A car's gear knob is gripped from below by a ring that is drawn up with 3 kN. Between the metal ring and the knob goes a collar in two halves; this is one half.

- Knobs: balls of 48 to 56 mm, painted, leather or plastic, which must not be marked. All sizes use the same collar.
- The ring opens in two for fitting round the lever. It is 14 mm thick with a 52 mm bore. A 56 mm recess runs 3 mm deep from the top and another 4.5 mm deep from the bottom, with a 6.5 mm rib between them.
- The collar must push up on the knob from the ring's top face, and must not fall out when the clamp hangs loose.
- The ring's halves must meet before the collar's do.
- Cabin use, up to 45 °C.
- 60 halves a year.

A cone suits every ball size. This one narrows from 55 to 43 mm over 15 mm of height, about 22 degrees a side. A ball touches it at 0.93 of its own diameter, so 48 mm balls touch at 44.6 mm and 56 mm balls at 52 mm, both on the slope.

Acetal is softer than the ring and turns cleanly. The profile is turned, then the split face is milled. Each face stands back 0.05 mm, so halves that sit centred keep a 0.1 mm gap when the ring has closed. The shoulder and the groove above the lip are 55.7 and 51.7 mm, which gives them 0.3 mm of play in the ring. At a full 56 and 52 mm the halves would lose their gap in a hot cabin: by 45 °C acetal outgrows the aluminium ring by about 0.12 mm across the shoulder. With the play, about 0.18 mm is still free then, and the ring's halves meet first.

A 61 mm rim rests on the ring's top face. Two rims give about 460 mm², so 3 kN presses with 6.5 MPa. Below it, the 55.7 mm shoulder sits in the upper recess and keeps the wall thick behind the cone; where the rib starts it is still about 2.3 mm. A 55.4 mm lip under the rib holds the collar in when the clamp hangs loose.

The model, in CadQuery:

```python
"""Collar half. Z runs up the lever; the top face of the ring, here called the yoke, lies at -71."""

import cadquery as cq

YOKE_TOP, YOKE_T = -71, 14
YOKE_BORE, YOKE_RECESS_D, YOKE_RECESS_DEPTH = 52, 56, 4.5
YOKE_SEAT_DEPTH = 3  # a like recess from above takes the collar's shoulder, which keeps its wall thick behind the cone
COLLAR_D, COLLAR_BORE, COLLAR_MOUTH_D, COLLAR_TOP, COLLAR_THROAT, COLLAR_BOTTOM, COLLAR_CHAMFER, COLLAR_GAP = 61, 43, 55, -63.5, -78.5, -83, 1.5, 0.1


def half_section(points):
    """The section of a round piece, from (diameter, z) pairs."""
    return cq.Workplane("XZ").polyline([(d / 2, z) for d, z in points]).close()


COLLAR_LIP_D, COLLAR_LIP_Z = YOKE_RECESS_D - 0.6, YOKE_TOP - YOKE_T + YOKE_RECESS_DEPTH - 0.1
COLLAR_SHOULDER_Z = YOKE_TOP - YOKE_SEAT_DEPTH + 0.1  # clear of the recess's floor, so that the rim seats on the yoke
COLLAR_SHOULDER_D, COLLAR_GROOVE_D = YOKE_RECESS_D - 0.3, YOKE_BORE - 0.3  # play for acetal, which outgrows the yoke by 0.12 in a hot cabin

inside = [(COLLAR_MOUTH_D, COLLAR_TOP), (COLLAR_BORE, COLLAR_THROAT), (COLLAR_BORE, COLLAR_BOTTOM)]
groove = [(COLLAR_LIP_D, COLLAR_BOTTOM), (COLLAR_LIP_D, COLLAR_LIP_Z), (COLLAR_GROOVE_D, COLLAR_LIP_Z), (COLLAR_GROOVE_D, COLLAR_SHOULDER_Z)]
shoulder = [(COLLAR_SHOULDER_D, COLLAR_SHOULDER_Z), (COLLAR_SHOULDER_D, YOKE_TOP)]
rim = [(COLLAR_D, YOKE_TOP), (COLLAR_D, COLLAR_TOP - COLLAR_CHAMFER), (COLLAR_D - 2 * COLLAR_CHAMFER, COLLAR_TOP)]

half_space = cq.Workplane("XY", origin=(COLLAR_GAP / 2, 0, YOKE_TOP)).box(
    COLLAR_D, 2 * COLLAR_D, COLLAR_D, centered=(False, True, True)
)
collar = (
    half_section(inside + groove + shoulder + rim)
    .revolve(360, (0, 0, 0), (0, 1, 0))
    .intersect(half_space)
)

result = collar
```
